Five air lines meet at one point inside a small pump unit, and this part joins them. Take the meeting point as datum. Two valves face each other along y, and a relief valve hangs above on z; the tips of their hose tails stand 11 mm from the datum. One more line leaves along -x to the outlet and one along +x to a vent valve. All five are silicone tube, 5 mm outside and 3 mm bore, pushed on by hand and never clamped. The air runs between -60 and +90 kPa, with a proof pressure of 120 kPa. No passage may be narrower than 1.5 mm. The tubes carry the part, so keep it light. Yearly need: 30,000.

Five tubes from five directions call for five tails on one hub, and 30,000 a year pays for a mould with slides. PP is cheap, light and tough enough for thin barbs.

Each tail is 6 mm long with two teeth of 3.9 mm, which stretch the 3 mm bore by 30%, enough to grip without a clamp. From a hub of 6 mm the tails reach 9 mm from the centre. That leaves 2 mm to the tips of the valves' tails, so a short straight tube bridges each pair.

Four tails lie in one plane, and the mould parts through them. A pin on a slide forms each bore, 1.8 mm at the mouth and about 1.6 at the centre, so that the pin draws and the passage stays above 1.5. The upright tail can't part in that plane, so two jaws form its teeth. Its bore is 2.2 mm and stops 1.2 mm below the centre, which leaves a closed floor.

CAD program (CadQuery, mm):

```python
"""Air tee. Joins the three solenoids and the relief valve to the socket."""

import math
import cadquery as cq

DRAFT = 0.6
TUBE_BARB = (3.9, 6)
BARB_RISE = 0.22
NOSE_BORE = 2.2
TEE_HUB = 3
TEE_BORE = 1.8


def barb(size, root=0):
    """A hose tail along x, with two teeth; it reaches root behind its shoulder."""
    r, length = size[0] / 2, size[1]
    low = r - BARB_RISE
    return (
        cq.Workplane("XY")
        .polyline([(-root, 0), (length, 0), (length, low - 0.05), (0.65 * length, r), (0.65 * length, low), (0.3 * length, r), (0.3 * length, low), (0.3, low), (-0.1, low + 0.3), (-root, low + 0.3)])
        .close()
        .revolve(360, (0, 0, 0), (1, 0, 0))
    )


def boss(d, height, draft=DRAFT, base=(0, 0, 0), direction=(0, 0, 1)):
    return cq.Solid.makeCone(d / 2, d / 2 - height * math.tan(math.radians(draft)), height, cq.Vector(*base), cq.Vector(*direction))


def bore(d, x0, x1):
    """A cored passage along x that is d wide at x1 and narrows toward x0."""
    return boss(d, x1 - x0, base=(x1, 0, 0), direction=(-1, 0, 0))


TEE_PORTS = {
    name: cq.Location((0, 0, 0), (0, 1, 0), tilt) * cq.Location((0, 0, 0), (0, 0, 1), turn) * cq.Location((TEE_HUB, 0, 0))
    for name, tilt, turn in (("fill", 0, 90), ("drain", 0, 270), ("relief", -90, 0), ("socket", 0, 180), ("vent", 0, 0))
}

tee = cq.Workplane(obj=boss(2 * TEE_HUB, TEE_HUB)).mirror("XY", union=True)
for port in TEE_PORTS.values():
    tee = tee.union(barb(TUBE_BARB, root=1).val().moved(port))
for name, port in TEE_PORTS.items():
    passage = bore(NOSE_BORE, -TEE_HUB - 1.2, TUBE_BARB[1]) if name == "relief" else bore(TEE_BORE, -TEE_HUB, TUBE_BARB[1])
    tee = tee.cut(passage.moved(port))

result = tee
```
